This is the front half of a toy robot's head, 100,000 a year. Sizes are in mm from the neck's axis at eye level. The rear half meets it at y = 0; its 2.6 mm screws come through at x/z = ±9/15 and ±15/-23. Eye lenses 25.4 across, with 2 mm pegs, centre on x = ±21.2, y = -36 and look 28 degrees outward. Behind them 5 mm lamps stand on a board at y = -24.8, with screws at x = ±8. Ear discs of 29 mm are trapped in the seam at x = ±44.3. The head turns 45 degrees each way in a 12.3 mm bore, 2 mm deep from z = -39.1. Below lies a 12 x 2 O-ring at z = -45.6, and stop ribs stand at x = ±10. The lamps' leads come up through the neck. A crest is screwed on from inside. The head takes 110 N downward and 0.34 N m of twist.

I mould the face in ABS with a 1.9 mm wall, drawn straight forward, so eye seats, bosses and half the neck come out of one pull. The eyes look 28 degrees outward, yet their seats are cut along the draw and need no slides. Each is 3.6 mm deep with a 5.4 mm hole for the lamp. The half spigot is 12 mm across, with an 8.4 mm bore for the leads and a 17 mm flange that can't pass the neck's bore. With its other half it has 58 mm² of section, so 110 N gives 2 MPa. A broad nose on the flange meets the stop ribs and saves the leads from being wound up. At about 6 mm of lever, 0.34 N m is nearly 60 N there, which a nose 2.3 mm high takes. The 5.4 mm screw bosses start 18 mm ahead of the seam, where the rear half's wells reach them, so the face shows no screws.

CAD program (build123d, mm):

```python
"""Face shell."""

import math
from functools import cache
from build123d import *

WALL = 1.9
DRAFT = 1.5
PIN_DRAFT = 0.6
PAST = 1.5  # a half shell's form runs this far past its parting
PLAY = 0.1  # the holes for the lenses' pegs are this much wider than the pegs, for cement
EYE_Z = 226
NECK_Z = 186.9  # top of the torso, 0.7 under the head; this and EYE_Z are heights above the floor, all else is from eye level
SKULL = [(-38.4, 19, 21, 20, 2.1), (-35.5, 25.5, 29, 25.5, 2.2), (-30, 30.3, 35, 30.5, 2.3), (-21, 34, 40.5, 36.5, 2.3),
         (-10, 37.5, 42.5, 41.5, 2.2), (0, 39.5, 42.8, 43.5, 2.1), (10, 40, 42, 44, 2.1), (20, 38.5, 38.5, 42, 2.1),
         (27, 35, 33.5, 38, 2.1), (33.5, 27.5, 26, 30, 2), (38, 16, 15.5, 17.5, 2), (40, 5.5, 5.5, 6, 2)]
BROW = [(-3, 28, 43.6, 0, 2), (-2, 28, 44.1, 0, 2), (5, 28, 43.2, 0, 2), (14, 26, 38.5, 0, 2)]
EYE_X, EYE_Y, EYE_TURN, EYE_D, EYE_RIM_D, EYE_DEPTH = 21.2, 36, 28, 25.4, 30.4, 3.6
EAR_X = 44.3
EAR_Z = -0.5
EAR_TILT = 6.5
EAR_D = 29
POD_D, POD_ROOT = 41.5, (27.5, -1.5, 30.6, 32.3)  # root: x, z, half depth, half height
MOUTH_Z, MOUTH_W, MOUTH_H = -21.3, 10.6, 4.8
CREST_PEG_X = 9
SCREW = dict(d=2.6, length=8, head=4.9, high=2.16, pilot=2.1, boss=5.4, well=5.8)
SMALL = dict(d=2.2, length=6.5, head=4.2, high=1.83, pilot=1.75, boss=4.4, well=4.9)
WELL_FLOOR = 1.6


def twins(*spots):
    return [(way * x, z) for x, z in spots for way in (1, -1)]


HEAD_SCREWS, HEAD_MEET = twins((9, 15), (15, -23)), -18
CREST_SEAT_Z = 35.3  # the crest's screw is reached through the neck
STUB_D = 12
STUB_BORE = 8.4
STUB_FLANGE = 17
NECK_WALL = 2
NECK_RANGE, NECK_STOP_X, NECK_LUG_W = 45, 10, 14
LENS_PEG_X, LENS_PEG_D = 7.5, 2
EYE_BOARD_Y = -24.8
EYE_BOARD_SCREWS = twins((8, 0))


def tan(angle):
    return math.tan(math.radians(angle))


def smooth(rows, count):
    """Rows at even steps, on curves that pass through the given rows without overshooting them."""
    rows = [(*row, 0, 0)[:7] for row in rows]
    steps = [math.hypot(b[0] - a[0], max(abs(b[i] - a[i]) for i in (1, 2, 3, 5))) for a, b in zip(rows, rows[1:])]
    rates = [[(v - u) / h for u, v in zip(a, b)] for a, b, h in zip(rows, rows[1:], steps)]
    slopes = [rates[0], *([2 * p * q / (p + q) if p * q > 0 else 0 for p, q in zip(a, b)] for a, b in zip(rates, rates[1:])), rates[-1]]
    out = []
    for i in range(count):
        s, k = i * sum(steps) / (count - 1), 0
        while k < len(steps) - 1 and s > steps[k]:
            s, k = s - steps[k], k + 1
        t, h = s / steps[k], steps[k]
        out.append([(1 + 2 * t) * (1 - t) ** 2 * a + t * (1 - t) ** 2 * h * p + t * t * (3 - 2 * t) * b + t * t * (t - 1) * h * q
                    for a, b, p, q in zip(rows[k], rows[k + 1], slopes[k], slopes[k + 1])])
    return out


def inset_rows(rows, inset, ends):
    """The rows of the surface that lies inset under the given one; ends moves the first and the last row inward."""
    rows, out = smooth(rows, 2 * len(rows) + 1), []
    for k, row in enumerate(rows):
        a, b = rows[max(k - 1, 0)], rows[min(k + 1, len(rows) - 1)]
        slopes = [(b[i] - a[i]) / (b[0] - a[0]) for i in (1, 2, 3)]
        mean, share = (slopes[0] + slopes[1]) / 2, k / (len(rows) - 1)
        rise = inset * mean / math.hypot(1, mean)
        rise += ends[0] * max(1 - 2 * share, 0) - ends[1] * max(2 * share - 1, 0)
        sizes = [max(row[i] - inset * math.hypot(1, s) + s * rise, 0.5) for i, s in zip((1, 2, 3), slopes)]
        out.append((row[0] + rise, *sizes, *row[4:]))
    return out


def squircle(angle, full):
    c, s = math.cos(angle), math.sin(angle)
    r = (abs(c) ** full + abs(s) ** full) ** (-1 / full)
    return r * c, r * s


@cache
def _half_form(rows, inset, back, ends, past):
    rows, wires, way = inset_rows(rows, inset, ends), [], 1 if back else -1
    for k, (z, half, front, rear, full, x, _) in enumerate(rows):
        depth = (rear if back else front) + past
        lean = min(tan(DRAFT) * depth, 0.3 * half)
        tilt = tan(1) * depth * (1 - 2 * k / (len(rows) - 1))
        half += lean * past / depth
        units = [squircle(i * math.pi / 16, full) for i in range(17)]
        points = [(x + (half - lean * v) * u, way * (depth * v - past), z + tilt * (v - past / depth)) for u, v in units]
        leads = [Vector(-lean, way * sign * depth, sign * tilt) * (math.pi / 16) for sign in (1, -1)]
        curve = Edge.make_spline(points, leads, parameters=list(range(17)), scale=False)
        wires.append(Wire([curve, Edge.make_line(points[-1], points[0])]))
    return Solid.make_loft(wires)


def half_form(rows, inset=0.0, back=False, ends=(0, 0), past=PAST):
    """A lofted body for one half shell, in front of the parting or behind it; its sides and ends have draft."""
    return _half_form(tuple(rows), inset, back, ends, past)


def at_y(y):
    """A sketch plane at y whose x and y are the product's x and z; it looks forward."""
    return Plane.XZ.offset(-y)


def pad(x, z, y0, y1, radius=0.0, draft=PIN_DRAFT, edge=0.0):
    """A block over the ranges x and z that starts at y0 and tapers toward y1, where its edge may be rounded."""
    with BuildPart() as part:
        for y in (y0, y1):
            lean = abs(y - y0) * tan(draft)
            with BuildSketch(at_y(y)), Locations((sum(x) / 2, sum(z) / 2)):
                sizes = abs(x[1] - x[0]) - 2 * lean, abs(z[1] - z[0]) - 2 * lean
                RectangleRounded(*sizes, radius) if radius else Rectangle(*sizes)
        loft(ruled=True)
        if edge:
            fillet(part.faces().sort_by(Axis.Y)[0 if y1 < y0 else -1].edges(), edge)
    return part.part


def about(middle, size):
    return middle - size / 2, middle + size / 2


def cone(start, end, d, draft):
    run = Vector(end) - Vector(start)
    plane = Plane(start, z_dir=run)
    if not draft:
        return Solid.make_cylinder(d / 2, run.length, plane)
    return Solid.make_cone(d / 2, d / 2 + run.length * tan(draft), run.length, plane)


def pins_y(spots, y0, y1, d, draft=PIN_DRAFT):
    """Bosses or core pins along y at (x, z): d across at y0, growing toward y1."""
    return [cone((x, y0, z), (x, y1, z), d, draft) for x, z in spots]


def pins_z(spots, z0, z1, d, draft=PIN_DRAFT):
    """Bosses or core pins along z at (x, y): d across at z0, growing toward z1."""
    return [cone((x, y, z0), (x, y, z1), d, draft) for x, y in spots]


def spun(points, axis=Axis.Z, curve=(), back=False):
    """A body of revolution about X or Z from (place along the axis, radius) corners, closed by a curve if one is given."""
    with BuildPart() as part:
        with BuildSketch(Plane.XY if axis == Axis.X else Plane.ZY):
            with BuildLine():
                Polyline(points, close=not curve)
                if curve:
                    Spline(points[-1], *curve, points[0])
            make_face()
        revolve(axis=axis)
    return part.part.mirror(Plane.XZ) if back else part.part


def both(shape):
    """A feature and its twin on the robot's other side."""
    return [shape, shape.mirror(Plane.YZ)]


def mirrored(*corners):
    return [*corners, *((-x, y) for x, y in corners[::-1])]


def side_of(back):
    """The room on one side of the parting plane."""
    return Solid.make_box(300, 100, 500, Plane((-150, 0 if back else -100, -150)))


def pilots(pins, spots, mouth, way, depth, screw=SCREW):
    """Pilot holes with a lead-in, from mouth along way."""
    return [*pins(spots, mouth - way, mouth + way * depth, screw["pilot"] + 0.08, -PIN_DRAFT),
            *pins(spots, mouth + way * 0.4, mouth - way * 0.1, screw["pilot"] - 0.1, 42)]


EYE_PLANE = Plane((0, 0, 0), x_dir=(1, tan(EYE_TURN), 0), z_dir=(tan(EYE_TURN), -1, 0))
EYE_PLACES = [Rot(0, turn, 0) * Pos(EYE_X, -EYE_Y, 0) for turn in (0, 180)]
EAR_PLACE = Pos(EAR_X, 0, EAR_Z) * Rot(0, EAR_TILT, 0)


def eye_plug(steps):
    """A body through circles that lie parallel to the left eye, each given as (depth along y, diameter)."""
    with BuildPart() as part:
        for depth, d in steps:
            with BuildSketch(Plane((0, depth, 0), EYE_PLANE.x_dir, EYE_PLANE.z_dir)):
                Circle(d / 2)
        loft(ruled=True)
    return part.part


def ear_pod(inset, back):
    """A cone from the skull out to the tilted, slightly crowned ear face."""
    way, (x, z, depth, height) = -1 if back else 1, POD_ROOT
    with BuildPart() as part:
        with BuildSketch(Plane((x - 0.1 - inset, 0, z), (0, way, 0), (1, 0, 0))):
            Ellipse(depth - 0.7 * inset, height - 0.7 * inset)
        rim = Plane(EAR_PLACE * Location(Plane((1, 0, 0), (0, way, 0), (1, 0, 0))))
        with BuildSketch(rim):
            Ellipse(POD_D / 2 - 0.8 - 1.2 * inset, POD_D / 2 - 0.6 - 1.2 * inset)
        loft(ruled=True)
        crown = [(-30, 0), (-inset, 0), (-inset - 0.6, POD_D / 2 - 1), (-inset - 1.4, POD_D / 2 + 0.4), (-30, POD_D + 14)]
        add(spun(crown, Axis.X, back=back).moved(EAR_PLACE), mode=Mode.INTERSECT)
    return part.part


@cache
def head_form(back, inset=0.0):
    """Skull and ear pods."""
    with BuildPart() as part:
        add(half_form(SKULL, inset, back))
        add(both(ear_pod(inset, back)))
    return part.part


def head_skin(back):
    with BuildPart() as part:
        add(head_form(back))
        if not back:
            add(half_form(BROW, past=0.5))
            rim = eye_plug([(0, EYE_RIM_D - 2), (0.9, EYE_RIM_D), (4, EYE_RIM_D + 1.6), (9, EYE_RIM_D + 2.4)])
            add([rim.moved(place) for place in EYE_PLACES])
            for y, grow in ((-36, 1.2), (-42.6, -0.4)):
                with BuildSketch(at_y(y)), Locations((0, MOUTH_Z)):
                    Ellipse(MOUTH_W / 2 + grow, MOUTH_H / 2 + grow)
            add(loft(ruled=True, mode=Mode.PRIVATE) & half_form(SKULL, -1))
    return part.part


def stub(wall, back):
    """Journal, flange, ring seat and bead along +x, from the face of a wall of that thickness."""
    r, flange = STUB_D / 2, STUB_FLANGE / 2
    return spun([(-1.4, 0), (-1.4, r), (wall + 0.3, r), (wall + 0.5, flange), (wall + 2.9, flange), (wall + 3.1, r), (wall + 5.8, r),
                 (wall + 6, r + 0.7), (wall + 6.6, r + 0.7), (wall + 7.2, r - 0.2), (wall + 7.5, 0)], Axis.X, back=back)


NECK_PLACE = Pos(0, 0, NECK_Z - EYE_Z) * Rot(0, 90, 0)


def ear_seat(back):
    r = EAR_D / 2 + 0.15
    return spun([(2, 0), (2, r), (-1.6, r), (-1.7, r + 1.6), (-3.4, r + 1.6), (-3.9, 0)], Axis.X, back=back).moved(EAR_PLACE)


def head_shell(back, bosses):
    """What both halves of the head share: skin, room, spigot, ear seats with their ribs, and the crest's seat."""
    way = 1 if back else -1
    with BuildPart() as room:
        add(head_form(back, WALL))
        ribs = [rib for z in (-7, 6) for rib in both(pad((EAR_X - 8, EAR_X + 2), about(z, 1.8), way * 30, -way * 3))]
        ribs.append(pad(about(0, 8), (CREST_SEAT_Z - 0.25, 42), way * 24, -way * 3))
        add(ribs + bosses, mode=Mode.SUBTRACT)
    with BuildPart() as part:
        add(head_skin(back))
        add(stub(NECK_WALL, back).moved(NECK_PLACE))
        add(side_of(back), mode=Mode.INTERSECT)
        add(room.part, mode=Mode.SUBTRACT)
        add(both(ear_seat(back)) + pins_z([(0, 0)], -55, -30, STUB_BORE, 0), mode=Mode.SUBTRACT)
        add(pins_z(twins((CREST_PEG_X, 0)), 33, 45, 4.3, 0) + pins_z([(0, 0)], 33, 45, SMALL["d"] + 0.3, 0), mode=Mode.SUBTRACT)
        add(pins_z([(0, 0)], CREST_SEAT_Z + WELL_FLOOR, 45, SMALL["boss"] + 0.3, 0), mode=Mode.SUBTRACT)
    return part.part


def neck_lug():
    """A broad nose on the neck's flange."""
    turn, half, flange = math.radians(NECK_RANGE), NECK_LUG_W / 2, NECK_Z - EYE_Z - NECK_WALL
    flank = [(x, (x * math.cos(turn) - NECK_STOP_X) / math.sin(turn)) for x in (half, 0.7)]
    with BuildPart() as part:
        with BuildSketch(Plane.XY.offset(flange - 4)):
            Polygon(*mirrored((half + 0.1, -3), *flank)[::-1], align=None)
        extrude(amount=5)
        add(pad(about(0, 20), (flange - 2.85, flange - 0.55), -4.4, -16), mode=Mode.INTERSECT)
    return part.part


cups = [eye_plug([(-2, EYE_RIM_D), (EYE_DEPTH + WALL, EYE_RIM_D - 1.6)]).moved(place) for place in EYE_PLACES]
bosses = pins_y(HEAD_SCREWS, HEAD_MEET, -50, SCREW["boss"]) + pins_y(EYE_BOARD_SCREWS, EYE_BOARD_Y, -50, SMALL["boss"])
with BuildPart() as part:
    add([head_shell(False, cups + bosses), neck_lug()])
    socket = eye_plug([(-4, EYE_D + 0.5), (EYE_DEPTH, EYE_D + 0.2)])
    add([socket.moved(place) for place in EYE_PLACES], mode=Mode.SUBTRACT)
    add(pins_y(twins((EYE_X, 0)), -40, -26, 5.4, 0), mode=Mode.SUBTRACT)
    add(pins_y(twins((EYE_X - LENS_PEG_X, 0), (EYE_X + LENS_PEG_X, 0)), -42, -24.5, LENS_PEG_D + PLAY, 0), mode=Mode.SUBTRACT)
    add(pilots(pins_y, HEAD_SCREWS[:2], HEAD_MEET, -1, 18) + pilots(pins_y, HEAD_SCREWS[2:], HEAD_MEET, -1, 14.5), mode=Mode.SUBTRACT)
    add(pilots(pins_y, EYE_BOARD_SCREWS, EYE_BOARD_Y, -1, 12, SMALL), mode=Mode.SUBTRACT)

result = part.part
```
